Design one cross member for the floor of an underwater vehicle; one is built a year. It carries an equipment deck above and a foam tray below, and two vertical thrusters blow down past it. Take x from mid-span and y aft from the line of the deck screws.

- Side plates: inner faces at x = ±740, each with two 11 mm holes at y = ±30, halfway between deck and tray.
- The deck's underside and the tray's top are 20 mm apart.
- Deck: M8 screws from above at x = 0 and ±220, y = 0.
- Tray: M8 screws from below at x = ±140 and ±300, y = 0.
- Load: 2.2 kN downward in a lifting snatch, shared by the seven screws.
- Jets: 280 mm across, centred at x = ±540, y = 50. Block as little of them as the load allows.
- Sea water.

Strength wants a wide bar and the jets want none. The bar is 100 mm wide in the middle and at its ends, but only 50 mm where the jets pass. A full-width bar would cover about two fifths of each jet; the waist covers about one fifth.

The 20 mm thickness is given by deck and tray. With 1.1 kN at each end, the waist's inner end carries 1.1 × 295 = 325 N·m on 50 × 20 mm, or 97 MPa. The middle sees about the same through its screw hole. 6061-T6 yields above 240 MPa, so both have a factor of more than two.

Radii of 60 and 100 mm lead into the waist. Its outer end stops at x = 695, so the full width is back where two M10 threads, 26 mm deep, enter each end. The outline is laser-cut from plate, because sawn bar would still need the waist milled. The seven M8 holes are tapped right through.

The part in build123d (millimetres):

```python
"""Waisted bar. Its aft half is cut away where the heave thrusters' jets pass"""

import math
from build123d import *

BULKHEAD = 15.875  # 5/8-18 UNF, subsea bulkhead connectors
PORT = 9.73
CAVITY_THREAD = PUMP_BULKHEAD = 22  # M22 x 1.5
SPINDLE_THREAD = 45
PITCH = {3: 0.5, 4: 0.7, 5: 0.8, 6: 1, 8: 1.25, 10: 1.5, 12: 1.75, 14: 2, 16: 2, 20: 2.5, CAVITY_THREAD: 1.5, SPINDLE_THREAD: 1.5, BULKHEAD: 1.411, PORT: 0.907}
HALF = 740  # inner face of each side plate
BAR = 20
BAR_W = 100
BOLT_SPREAD = 30
FLOOR_BARS = (-720, -50, 560)
WASH_X = 335
WAIST = 50
WAIST_END = 695
LOW_DECK_SCREWS = [(x, FLOOR_BARS[1]) for x in (-220, 0, 220)] + [(x, FLOOR_BARS[2]) for x in (-500, 0, 500)]
BELLY_SCREWS = ((-620, -240, 260, 620), (-300, -140, 140, 300))
UP = (0, 0, 1)
AFT = (0, 1, 0)
PORTWARD = (1, 0, 0)
SIDES = (-1, 1)
UNDER = (Align.CENTER, Align.CENTER, Align.MAX)


def at(x=0, y=0, z=0, way=UP, across=None):
    """A place whose z axis points along way, and whose x axis along across."""
    return Plane((x, y, z), x_dir=across or (AFT if abs(way[0]) > 0.9 else PORTWARD), z_dir=way).location


def outline(corners):
    """A face through corners (x, y), (x, y, radius) or (x, y, -chamfer)."""
    runs = []
    for before, corner, after in zip(corners[-1:] + corners[:-1], corners, corners[1:] + corners[:1]):
        point, size = Vector(corner[:2]), corner[2] if len(corner) > 2 else 0
        back, on = (Vector(before[:2]) - point).normalized(), (Vector(after[:2]) - point).normalized()
        half = math.acos(max(-1, min(1, back.dot(on)))) / 2
        reach = size / math.tan(half) if size > 0 else -size
        crown = point + (back + on).normalized() * (size / math.sin(half) - size) if size > 0 else None
        runs.append((point + back * reach, crown, point + on * reach))
    with BuildSketch() as face:
        with BuildLine():
            for (start, crown, end), (following, _, _) in zip(runs, runs[1:] + runs[:1]):
                if crown is not None:
                    ThreePointArc(start, crown, end)
                elif (end - start).length > 1e-6:
                    Line(start, end)
                if (following - end).length > 1e-6:
                    Line(end, following)
        make_face()
    return face.sketch


def mirrored(corners):
    """The whole outline from its half at +x."""
    return corners + [(-x, *rest) for x, *rest in reversed(corners)]


def half_section(corners):
    """The (radius, z) section of a round piece, ready to be revolved about z."""
    return Plane.XZ * outline(corners)


def core_size(d):
    return round((d - PITCH[d]) * 10 + 0.01) / 10


def bore(d, depth, places):
    """Plain holes, down the z axis of each place."""
    with Locations(*places):
        Cylinder(d / 2, depth, align=UNDER, mode=Mode.SUBTRACT)


def tap(d, depth, places):
    """Blind tapped holes: the thread, and the core hole with its point below it."""
    core, floor = core_size(d) / 2, depth + math.ceil(2 * PITCH[d])
    with BuildPart() as tool:
        revolve(half_section([(0, 0), (0, -floor - 0.6 * core), (core, -floor), (core, -depth), (d / 2, -depth), (d / 2, 0)]), Axis.Z)
    with Locations(*places):
        add(tool.part, mode=Mode.SUBTRACT)


def end_holes(rows, z=BAR / 2):
    """Bolt places in both ends of a member that spans the frame."""
    return [at(side * HALF, y, z, (side, 0, 0)) for side in SIDES for y in rows]


def pair(middle, spread=BOLT_SPREAD):
    return middle - spread, middle + spread


half, waist = BAR_W / 2, WAIST - BAR_W / 2
with BuildPart() as bar:
    with BuildSketch():
        add(outline(mirrored([(HALF, -half), (HALF, half), (WAIST_END, half, 5), (WAIST_END, waist, 30), (WASH_X + 110, waist, 100), (WASH_X, half, 60)])))
    extrude(amount=BAR)
    tap(10, 26, end_holes(pair(0)))
    bore(8, BAR, [at(x, 0, BAR) for x in (*BELLY_SCREWS[1], *(x for x, y in LOW_DECK_SCREWS if y == FLOOR_BARS[1]))])

result = bar.part
```
